- Closes a port in a plastic housing under water, carries the pump motor inside and seals its shaft.
- Datum: the motor's mounting face; outward is positive.
- Motor: 42 across, pilot 22 x 2.5, four M3 threads on a 28 circle, shaft 8. About 14 W of loss must leave through this part.
- Port: bore 43, end face at 6, with a step for an O-ring 43 x 2. Four pilot holes for 3.5 mm screws at ±16 by ±26.5.
- Shaft seals: two, 8 x 16 x 7, with grease between them.
- Propeller hub begins at 24.
- 3,500 rpm, 0.35 bar outside, chlorinated or salt water.
- 20,000 a year.

Heat decides the material. The motor touches about 950 mm² of a 4.4 mm floor. In 316 steel, at 15 W/m K, 14 W needs about 4 K across it; in a filled plastic at 0.3 it would need some 200 K. 316 also suits pool water.

Turning it from bar would waste most of the metal and still leave the lugs to mill. At 20,000 a year metal injection moulding gives the whole shape except the finished seal seat, provided the walls stay thin and fairly alike. So the cap is a cup: a 3 mm flange with four lugs, the floor, and a nose with walls just over 2 mm. The floor is the exception: it takes in the motor's pilot, and at 4.4 mm it is twice as thick as the nose's wall, which it may pull out of round as it shrinks.

The nose holds both seals in line in one 16 mm seat and ends at 19, 5 mm short of the propeller. Sintering holds about ±0.3%, or ±0.05 mm on this seat, but shaft seals need H8, 0 to +0.027 mm. So the seat is moulded 0.3 mm small and bored to 16 H8 after sintering. A spigot 42.6 mm across centres the cap in the port, and the flange squeezes the O-ring. The motor's screws pass through the wet side, so each hole has a seat for a small O-ring under its head.

CAD program (build123d, mm):

```python
"""Pump cap. Of stainless steel, so that it passes the motor's heat to the water."""

import math
from build123d import *

SHAFT_D = 8
PORT_D, PORT_OUT, PORT_LUGS, SPIGOT_L, PORT_T = 43, 51.4, (16, 26.5), 6, 3  # port's bore, flange's diameter, screws' x and y, spigot's length, flange's thickness
MOTOR_PCD = 28
MOTOR_PILOT = 22
MOTOR_FLOOR = 4.4
GATE_FLAT = 0.3  # on a cap's flange
SEAL_D = 16
SEAL_W = 7
CLEAR = {2.9: 3.2, 3.5: 3.8, 4.2: 4.5}
SIDES = (-1, 1)


def lean(height, draft):
    return abs(height) * math.tan(math.radians(draft))


def polar(r, angle):
    return r * math.cos(math.radians(angle)), r * math.sin(math.radians(angle))


def cone(d, z0, z1, at=(0, 0), draft=0.7):
    """A round boss or hole, d across at z0, that narrows toward z1."""
    base = Plane((*at, z0), z_dir=(0, 0, 1 if z1 > z0 else -1))
    return Solid.make_cone(d / 2, d / 2 - lean(z1 - z0, draft), abs(z1 - z0), base) if draft else Solid.make_cylinder(d / 2, abs(z1 - z0), base)


def bore(d, z0, z1, at=(0, 0)):
    return cone(d, z0, z1, at, 0)


def block(x0, x1, y0, y1, z0, z1):
    return Solid.make_box(abs(x1 - x0), abs(y1 - y0), abs(z1 - z0), Plane((min(x0, x1), min(y0, y1), min(z0, z1))))


def outline(points):
    """A closed outline in XY. A point is (x, y); [x, y] between two points lies on an arc that joins them."""
    edges, start, through = [], points[0], None
    for p in [*points[1:], points[0]]:
        if isinstance(p, list):
            through = p
            continue
        edges.append(Edge.make_three_point_arc(start, tuple(through), p) if through else Edge.make_line(start, p))
        start, through = p, None
    return Wire(edges)


def prism(points, z0, z1):
    return Solid.extrude(Face(outline(points)).moved(Pos(0, 0, z0)), (0, 0, z1 - z0))


def turned(points, angle=360):
    """A profile (r, z), turned about Z."""
    return Solid.revolve(Plane.XZ.location * Face(outline(points)), angle, Axis.Z)


def cut(*tools):
    add(list(tools), mode=Mode.SUBTRACT, clean=False)


def join(*solids):
    add(list(solids), clean=False)


PORT_BOSSES = [(a * PORT_LUGS[0], b * PORT_LUGS[1]) for a in SIDES for b in SIDES]
MOTOR_SCREWS = [polar(MOTOR_PCD / 2, 45 + 90 * k) for k in range(4)]


def motor_cap(nose):
    """It carries a motor on one face and its lip seals in the `nose` (r, z) on the other, and closes a port. Z = 0 is the motor's face."""
    r, seat, top = PORT_D / 2 - 0.2, SEAL_D / 2, SPIGOT_L + PORT_T
    with BuildPart() as cap:
        join(turned([(MOTOR_PILOT / 2 + 0.05, 0), (r - 0.5, 0), (r - 0.05, 0.6), (r, SPIGOT_L), (PORT_OUT / 2, SPIGOT_L), (PORT_OUT / 2, top), (r - 2.4, top), (r - 2.6, MOTOR_FLOOR), (seat + 2.3, MOTOR_FLOOR),
                     *nose, (SHAFT_D / 2 + 0.5, MOTOR_FLOOR), (SHAFT_D / 2 + 0.5, 2.6), (MOTOR_PILOT / 2 + 0.05, 2.6)]))
        lug = prism([(r, -4.3), (math.hypot(*PORT_LUGS), -4.3), [math.hypot(*PORT_LUGS) + 4.3, 0], (math.hypot(*PORT_LUGS), 4.3), (r, 4.3)], SPIGOT_L, top)
        join(*(Rot(0, 0, math.degrees(math.atan2(y, x))) * lug for x, y in PORT_BOSSES))
        cut(*(bore(CLEAR[3.5], 0, top + 1, p) for p in PORT_BOSSES), *(bore(3.2, -1, MOTOR_FLOOR + 1, p) for p in MOTOR_SCREWS))
        cut(*(bore(5.5, MOTOR_FLOOR - 0.78, MOTOR_FLOOR + 1, p) for p in MOTOR_SCREWS))  # seats of the O-rings 3 x 1 under the screws' heads
        cut(block(PORT_OUT / 2 - GATE_FLAT, PORT_OUT, -8, 8, 0, top + 1))
    return cap.part


seat, mouth = SEAL_D / 2, MOTOR_FLOOR + 2 * SEAL_W + 0.6

result = motor_cap([(seat + 2.1, mouth), (seat + 0.4, mouth), (seat, mouth - 0.6), (seat, MOTOR_FLOOR)])
```
